- Body of a 67 N m (peak) servo motor: holds the stator, joins two end shields, sheds the winding's heat.
- Datum: front face z = 0, on the axis; y up, angles from +x. Rear shield seats at z = 179.
- Steel stator stack, 165.18 across, from z = 37 to 137; may reach 115 °C.
- Shield spigots: 165.96 across, 12 long, with O-rings. Eight M8 screws each on a 186 circle, at 30° and 60° in every quadrant, reaching 16 in at the front, 20 at the rear.
- A 4 mm dowel at each end, 6 deep, radius 88.5, at 74°.
- Four M12 machine bolts run past outside, on a 200 circle at 45°; washers 20 across.
- On top, a 40 mm square socket riser centred at z = 152, M3 screws 30 x 30; leads pass at z = 158, an M4 earth screw sits at z = 143.5, x = 2.5.
- Bay 200 wide. Coolant spray, -20 to +40 °C. 3,000 a year.

The section can stay constant from end to end, so this is a 6063-T6 extrusion, sawn to 179, bored, drilled and coated with its seats masked. Cooling grooves then cost no machining.

The body is 180 across, with four lobes 118 wide that hold the M8 threads. Between them, recesses with walls 59 from the middle and a floor 88.5 from the axis leave a 20 mm washer 1.5 clear. The grooves deepen from 3 to 7.5 as the bore curves away, keeping about 5 of wall over the stator; beside the screws they are only 2.5 deep.

The stator's seat is 165 H7, a nominal 0.18 tight, and ends at a 1 mm shoulder at z = 137. Aluminium outgrows steel by about 0.0019 per kelvin here, so that grip is gone near 115 °C. Round the stack's first 25 the bore is 165.3, which leaves a 0.06 film for epoxy to carry the torque hot.

Both registers are 166 H7, with a 2 mm taper that leads the O-rings in.

CAD program (CadQuery, mm):

```python
"""Housing."""

import math
import cadquery as cq

FRAME = 180
FLANGE_T = 18
TIE_PCD, TIE_ANGLES = 186, (30, 60)
TIE_D = 8
TIE_THREAD_L = 22
TIE_MOUTH_D = 8.6
DOWEL_D = 4
DOWEL_L = 10
DOWEL_OUT = 4
DOWEL_MOUTH_D = 4.6
DOWEL_R = 88.5
DOWEL_ANGLE = 74
HOUSING_X, HOUSING_L = FLANGE_T, 179
LOBE_W, LOBE_R, RECESS_D, RECESS_R = 118, 2.2, 177, 4  # the recesses take M12 bolts on ISO 7092 washers
GROOVE_W, GROOVE_FIRST, GROOVE_PITCH, RIB_R, GROOVE_R = 3.8, 12.5, 6.6, 0.6, 1
GROOVE_DEPTHS = (3, 4, 5.5, 7.5, 2.5, 2.5, 2.5)
TOP_GROOVES = 4  # the outer ones only: the wide band carries the riser
RECESS_GROOVES, RECESS_GROOVE_DEPTH = (77, 83.5), 2.5
EXTRUDED_BORE = 163
REGISTER_D = 166
REGISTER_L = 12.5
REGISTER_LEAD = 2
POWER_X = 170
SOCKET_PITCH = 30
SOCKET_SCREW_D = 3
SOCKET_THREAD_L = 5.5
OUTLET_D = 13
OUTLET_X = 176
EARTH_X = 161.5
EARTH_Y = 2.5
EARTH_SCREW_D = 4
STACK_X = 55
STACK_L = 100
STATOR_D = 165
BOND_D, BOND_L = 165.3, 25  # round the front of the stack the bore leaves room for a film of epoxy


def sin(degrees):
    return math.sin(math.radians(degrees))


def cos(degrees):
    return math.cos(math.radians(degrees))


def tan(degrees):
    return math.tan(math.radians(degrees))


def polar(radius, degrees):
    return radius * cos(degrees), radius * sin(degrees)


TIE_POINTS = [polar(TIE_PCD / 2, 90 * k + a) for k in range(4) for a in TIE_ANGLES]
DOWEL_POINT = polar(DOWEL_R, DOWEL_ANGLE)
SOCKET_POINTS = [(i * SOCKET_PITCH / 2, j * SOCKET_PITCH / 2) for i, j in ((1, 1), (-1, 1), (-1, -1), (1, -1))]
DOWEL_IN = DOWEL_L - DOWEL_OUT
BOND_END, STATOR_SEAT_END = STACK_X + BOND_L - HOUSING_X, STACK_X + STACK_L - HOUSING_X


def revolved(points):
    """A solid revolved about z, from corners (radius, z)."""
    return cq.Workplane("XZ").polyline(points).close().revolve(360, (0, 0, 0), (0, 1, 0))


def body_outline():
    """Four lobes on a round wall; the recesses between them clear the mounting bolts."""
    frame, lobe, diagonal = FRAME / 2, LOBE_W / 2, RECESS_D * cos(45)
    points = []
    for _ in range(4):
        points = [(-y, x) for x, y in points]
        points = [(frame, -lobe), (frame, lobe), (diagonal - lobe, lobe), (lobe, diagonal - lobe)] + points
    return (
        cq.Sketch()
        .polygon(points + points[:1])
        .vertices()
        .filter(lambda v: abs(max(abs(v.X), abs(v.Y)) - frame) < 0.01)
        .fillet(LOBE_R)
        .reset()
        .vertices()
        .filter(lambda v: abs(abs(v.X) + abs(v.Y) - diagonal) < 0.01)
        .fillet(RECESS_R)
        .reset()
    )


def housing_section():
    """The extruded profile: ribs and bore. The lobes are solid where the screws go."""
    length = 9
    grooves = []
    for side in (0, 90, 180, 270):
        turn = cq.Location((0, 0, 0), (0, 0, 1), side)
        for hand in (1, -1):
            for k, depth in enumerate(GROOVE_DEPTHS):
                if side != 90 or k >= len(GROOVE_DEPTHS) - TOP_GROOVES:
                    grooves.append(turn * cq.Location((FRAME / 2 - depth, hand * (GROOVE_FIRST + k * GROOVE_PITCH), 0)))
            for height in RECESS_GROOVES:
                grooves.append(turn * cq.Location((height, hand * (LOBE_W / 2 - RECESS_GROOVE_DEPTH), 0), (0, 0, 1), hand * 90))

    section = body_outline()
    plain = {(round(v.X, 2), round(v.Y, 2)) for v in section.vertices().vals()}

    def is_new(v):
        return (round(v.X, 2), round(v.Y, 2)) not in plain

    def on_skin(v):
        return any(abs(abs(c) - s) < 1e-4 for c in (v.X, v.Y) for s in (FRAME / 2, LOBE_W / 2))

    return (
        section.reset()
        .push([groove * cq.Location((length / 2, 0, 0)) for groove in grooves])
        .rect(length, GROOVE_W, mode="s")
        .reset()
        .vertices()
        .filter(lambda v: is_new(v) and not on_skin(v))
        .fillet(GROOVE_R)
        .reset()
        .vertices()
        .filter(lambda v: is_new(v) and on_skin(v))
        .fillet(RIB_R)
        .reset()
        .circle(EXTRUDED_BORE / 2, mode="s")
    )


def tap_drill(d):
    return {3: 2.5, 4: 3.3, 5: 4.2, 8: 6.8}[d]


def thread_pitch(d):
    return {3: 0.5, 4: 0.7, 5: 0.8, 8: 1.25}[d]


def drill_depth(d, length):
    """The full diameter of a tap drill runs two pitches past the thread."""
    return length + 2 * thread_pitch(d)


def blind_thread(d, length):
    """The room of a blind tapped hole, from z = 0 down, with the 140 degree point of its drill."""
    r, deep = tap_drill(d) / 2, drill_depth(d, length)
    return revolved([(0, 0), (d / 2, 0), (d / 2, -length), (r, -length), (r, -deep), (0, -deep - r * tan(20))])


def mouth(d):
    """A 90 degree countersink, from z = 0 down."""
    return revolved([(0, 0), (d / 2, 0), (0, -d / 2)])


def front_bore():
    """(radius, z) corners from the housing's front face: lead-in, register, the stack's bond, and its seat with the shoulder."""
    register, bond, seat = REGISTER_D / 2, BOND_D / 2, STATOR_D / 2
    return [(register + 1, 0), (register, REGISTER_LEAD), (register, REGISTER_L), (bond, REGISTER_L + 1), (bond, BOND_END), (seat, BOND_END + 1), (seat, STATOR_SEAT_END)]


top = cq.Workplane(cq.Plane((0, FRAME / 2, -HOUSING_X), (0, 0, 1), (0, 1, 0)))
register = REGISTER_D / 2

housing = cq.Workplane("XY").placeSketch(housing_section()).extrude(HOUSING_L)
housing = housing.cut(revolved([(0, 0), *front_bore(), (0, STATOR_SEAT_END)]))
housing = housing.cut(revolved([(0, HOUSING_L), (register + 1, HOUSING_L), (register, HOUSING_L - REGISTER_LEAD),
                                (register, HOUSING_L - REGISTER_L), (0, HOUSING_L - REGISTER_L)]))

# tie screws and dowel, the same in both ends
tie_hole = blind_thread(TIE_D, TIE_THREAD_L).union(mouth(TIE_MOUTH_D)).val()
dowel_r = DOWEL_D / 2
dowel_hole = revolved([(0, 0), (dowel_r, 0), (dowel_r, -DOWEL_IN - 0.5), (dowel_r - 0.1, -DOWEL_IN - 0.5),
                       (dowel_r - 0.1, -DOWEL_IN - 1), (0, -DOWEL_IN - 1)]).union(mouth(DOWEL_MOUTH_D))
end_holes = (
    cq.Workplane("XY")
    .pushPoints(TIE_POINTS)
    .eachpoint(lambda loc: tie_hole.moved(loc), useLocalCoordinates=True)
    .combine()
    .union(dowel_hole.translate((*DOWEL_POINT, 0)))
)
housing = housing.cut(end_holes.mirror("XY")).cut(end_holes.translate((0, 0, HOUSING_L)))

# power outlet, earth screw and socket screws
socket_hole = blind_thread(SOCKET_SCREW_D, SOCKET_THREAD_L).val()
housing = (
    housing
    .cut(top.pushPoints([(OUTLET_X, 0)]).circle(OUTLET_D / 2).extrude(-15))
    .cut(top.pushPoints([(EARTH_X, EARTH_Y)]).circle(EARTH_SCREW_D / 2).extrude(-15))
    .cut(
        top.pushPoints([(POWER_X + x, y) for x, y in SOCKET_POINTS])
        .eachpoint(lambda loc: socket_hole.moved(loc), useLocalCoordinates=True)
        .combine()
    )
)

result = housing
```
